This part carries a worm reducer beside a ring gear, with the reducer's pinion hanging below it. Coordinates are in mm from the ring gear's axis, x toward the pinion.

- Reducer, on top: Ø60 spigot 2.5 high at (180, 0); four M6 threads on a 75 circle, at 45° to x. Its housing covers them, so they are reached from below only. Its Ø90 input flange begins at x = 240 and hangs 8.5 below the face that the reducer sits on.
- Supports: four pillars with M10 threads in their tops at (185, −68), (225, −68), (185, 88) and (225, 88).
- The gears' backlash is set by moving the reducer along x, 1.5 each way.
- A light pinion guard hangs below from two M4 screws at (205, ±48).
- Load: a limiter slips at 40 N m on the pinion. At its 30 mm pitch radius that is 1,333 N sideways, about 60 mm below the underside.
- A pin on the turning hub sweeps out to radius 127 just above.

Indoor use, one a year.

The mesh force works 60 mm below the plate and tries to tilt the reducer, so the plate has to be stiff. It is 10 mm S235, laser-cut, with the seat bored afterwards because the spigot sets the gear's place.

The weakest section is beside the Ø60 bore, where 99 − 60 = 39 mm of width is left. The pillars stand 68 and 88 mm to the sides, so the longer side takes 88/156 of 1,333 N × 65 mm. On 39 × 10 mm that gives 75 MPa, without counting the reducer's own stiffness.

The pillar holes are slots 11 wide and 14 long, which give the 1.5 mm each way along x. The reducer's screws come from below and are countersunk, so nothing stands out over the guard. Two tapped M4 holes take the guard, which therefore moves with the pinion.

The plate begins at x = 140, outside the pin's sweep, and ends at x = 239, 1 mm short of the reducer's input flange. It is zinc plated.

CAD program (CadQuery, mm):

```python
"""Drive plate."""

from math import cos, radians, sin
import cadquery as cq

MODULE = 3
RING_TEETH = 100
PINION_TEETH = 20
GEAR_X = MODULE * (RING_TEETH + PINION_TEETH) / 2
NOSE_SCREWS = ((205, -48), (205, 48))
DECK_T = 10
DRIVE_PILLARS = ((185, -68), (225, -68), (185, 88), (225, 88))
DRIVE_PLATE = (140, 239, -84, 104)  # x from, to, y from, to
DRIVE_SLOT = 3  # travel for setting the backlash
REDUCER_PILOT = 60
REDUCER_SCREW_R = 37.5
CLEAR = {3: 3.4, 4: 4.5, 5: 5.5, 6: 6.6, 8: 9, 10: 11, 16: 18}
SUNK_HEAD = 13.44  # ISO 10642 M6


def polar(radius, angles):
    return [(radius * cos(radians(a)), radius * sin(radians(a))) for a in angles]


def circle_of(count, first=0):
    return [first + k * 360 / count for k in range(count)]


REDUCER_SCREWS = polar(REDUCER_SCREW_R, circle_of(4, 45))

x0, x1, y0, y1 = DRIVE_PLATE
plate = (
    cq.Workplane("XY")
    .center((x0 + x1) / 2, (y0 + y1) / 2)
    .rect(x1 - x0, y1 - y0)
    .extrude(DECK_T)
    .edges("|Z")
    .fillet(10)
    .faces(">Z")
    .workplane(origin=(0, 0, 0))
    .pushPoints(DRIVE_PILLARS)
    .slot2D(DRIVE_SLOT + CLEAR[10], CLEAR[10])
    .cutThruAll()
    .faces(">Z")
    .workplane(origin=(0, 0, 0))
    .pushPoints(NOSE_SCREWS)
    .hole(4)
    .faces(">Z")
    .workplane(origin=(GEAR_X, 0, 0))
    .hole(REDUCER_PILOT)
    .faces("<Z")
    .workplane(origin=(GEAR_X, 0, 0))
    .pushPoints(REDUCER_SCREWS)
    .cskHole(CLEAR[6], SUNK_HEAD, 90)
)

result = plate
```
